This upright carries the left side of a small air-driven toggle clamp's linkage, on a channel floor 1.5 mm thick and 25.4 mm long that is flat out to 16.35 mm from the clamp's middle plane; two M4 screws pass through both, 4.6 and 20.6 mm behind the front edge and 11.95 mm from that plane. With heights from the channel's underside, it holds a 3.15 mm arm pin 21.9 mm back and 22.0 mm up, loaded 668 N downward, and a bush's 5.54 mm press spigot 11.6 mm back and 8.8 mm up, pulled upward with 874 N, whose shoulder lies 2.05 mm from the middle plane. An 8 mm wide lever turns about the bush, its inner face 4.10 mm from the plane, and must stop at 55.2° rearward of upright against up to 170 N, 7.5 mm from its axis; 8,000 are needed a year, for use in coolant mist.

The part needs a thin upright and a wide foot, so it is one 1.9 mm stainless strip with a square bend, stamped in a progressive die. Eighth-hard temper gives a yield of 380 MPa and still takes the bend and a pressed-out lug.

The upright fills 2.05 to 3.95 mm from the middle plane, which leaves the lever 0.15 mm. The foot stops at 16.3 mm, just short of the channel's bend. An ear of 3.5 mm radius leaves 1.9 mm round the 3.2 mm arm hole, where the pin bears 668 / (1.9 × 3.15) = 112 MPa.

The lever's stop is a half-sheared lug, 2.6 mm across and 1.1 mm high, so it costs no extra piece. It overlaps the lever's edge by about 0.9 mm. Both pivot holes are reamed in one jig located on the screw holes. A spot weld between the screws holds the foot to the channel.

The model, in CadQuery:

```python
"""Base left. The other hand, with the lug that stops the open lever."""

import math
import cadquery as cq

ARM_PIVOT = cq.Vector(21.9, 22.0)
LEVER_PIVOT = cq.Vector(11.6, 8.8)
CRANK = 10.3  # arm pivot to link rivet
LINK_LENGTH, LEVER_LENGTH = 12.7, 25.9
OPENING = 99
SHEET = 1.9  # 14 gauge
BEND_R = 1.9
SIDE_PLAY = 0.15  # at each side of a fork
PIVOT_HOLE = 3.2
BASE_LENGTH = 25.4
BRACKET_WIDTH = 38.1
BRACKET_SHEET = 1.5
MOUNT_HOLE = 4.3
MOUNT_PITCH = (16.0, 23.9)
MOUNT_FRONT = 4.6
FOOT_REACH, FOOT_CORNER = 16.3, 3.2
BASE_EAR_R, BASE_FRONT_Z = 3.5, 5.8
LUG_D, LUG_HEIGHT = 2.6, 1.1  # half-sheared stop for the open lever
LUG_ALONG = 7.5  # from the lever's pivot
SPACER_HOLE = 5.5
FOOT_WELD_D = 5  # spot weld to the bracket, between a foot's holes
WELD_DENT = 0.15
CHEEK_WIDTH = 8.0


def polar(length, lean):
    """A step that leans rearward from upright."""
    return cq.Vector(length * math.sin(math.radians(lean)), length * math.cos(math.radians(lean)))


def lean_of(step):
    return math.degrees(math.atan2(step.x, step.y))


def corner_angle(a, b, opposite):
    return math.degrees(math.acos((a * a + b * b - opposite * opposite) / (2 * a * b)))


def tangent_point(start, centre, radius, side):
    """Where a line from start touches a circle; side 1 passes it on the left."""
    step = centre - cq.Vector(*start)
    return centre + polar(radius, lean_of(step) - side * (90 + math.degrees(math.asin(radius / step.Length))))


def linkage(arm_angle):
    """Link rivet and rod pin when the arm is so far open."""
    rivet = ARM_PIVOT + polar(CRANK, arm_angle - 90)
    step = rivet - LEVER_PIVOT
    return rivet, LEVER_PIVOT + polar(LEVER_LENGTH, lean_of(step) + corner_angle(step.Length, LEVER_LENGTH, LINK_LENGTH))


OPEN_RIVET, OPEN_PIN = linkage(OPENING)
OPEN_LEAN = lean_of(OPEN_PIN - LEVER_PIVOT)
LUG = LEVER_PIVOT + polar(LUG_ALONG, OPEN_LEAN) + polar((CHEEK_WIDTH + LUG_D) / 2, OPEN_LEAN + 90)
FORK_IN = SHEET + SIDE_PLAY  # base and link straddle the arm's tail
FORK_OUT = FORK_IN + SHEET
FOOT_TOP = BRACKET_SHEET + SHEET
MOUNT_HOLES = [(MOUNT_FRONT + x, -MOUNT_PITCH[1] / 2) for x in (0, MOUNT_PITCH[0])]


def upright_outline():
    """A base half from the side."""
    front = (0, BASE_FRONT_Z)
    touch = tangent_point(front, ARM_PIVOT, BASE_EAR_R, 1)
    return (
        cq.Workplane("XZ")
        .moveTo(0, BRACKET_SHEET)
        .lineTo(BASE_LENGTH, BRACKET_SHEET)
        .lineTo(BASE_LENGTH, ARM_PIVOT.y)
        .threePointArc((ARM_PIVOT.x, ARM_PIVOT.y + BASE_EAR_R), (touch.x, touch.y))
        .lineTo(*front)
        .close()
    )


def make_base():
    """Upright with a foot that is spot welded in the bracket, on the same holes."""
    top = ARM_PIVOT.y + 2 * BASE_EAR_R
    angle = (
        cq.Workplane("YZ")
        .polyline([
            (-FOOT_REACH, BRACKET_SHEET),
            (-FORK_IN, BRACKET_SHEET),
            (-FORK_IN, top),
            (-FORK_OUT, top),
            (-FORK_OUT, FOOT_TOP),
            (-FOOT_REACH, FOOT_TOP),
        ])
        .close()
        .extrude(BASE_LENGTH)
        .edges(cq.selectors.NearestToPointSelector((BASE_LENGTH / 2, -FORK_IN, BRACKET_SHEET)))
        .fillet(BEND_R + SHEET)
        .edges(cq.selectors.NearestToPointSelector((BASE_LENGTH / 2, -FORK_OUT, FOOT_TOP)))
        .fillet(BEND_R)
    )
    base = angle.intersect(upright_outline().extrude(BRACKET_WIDTH))
    base = base.faces("<Y").edges("|Z").fillet(FOOT_CORNER)

    mount_holes = cq.Workplane("XY").pushPoints(MOUNT_HOLES).circle(MOUNT_HOLE / 2).extrude(2 * FOOT_TOP)
    pivot_hole = cq.Workplane("XZ").moveTo(ARM_PIVOT.x, ARM_PIVOT.y).circle(PIVOT_HOLE / 2).extrude(2 * FORK_OUT)
    spacer_hole = cq.Workplane("XZ").moveTo(LEVER_PIVOT.x, LEVER_PIVOT.y).circle(SPACER_HOLE / 2).extrude(2 * FORK_OUT)
    # dent of the weld; a flat electrode leaves the mounting face unmarked
    dent = (
        cq.Workplane("XY", origin=(0, 0, FOOT_TOP))
        .moveTo(MOUNT_FRONT + MOUNT_PITCH[0] / 2, -MOUNT_PITCH[1] / 2)
        .circle(FOOT_WELD_D / 2)
        .extrude(-WELD_DENT)
    )
    return base.cut(mount_holes).cut(pivot_hole).cut(spacer_hole).cut(dent)


def lug(offset):
    return cq.Workplane("XZ").workplane(offset=offset).moveTo(LUG.x, LUG.y).circle(LUG_D / 2).extrude(LUG_HEIGHT)


result = make_base().union(lug(FORK_OUT)).cut(lug(FORK_IN))
```
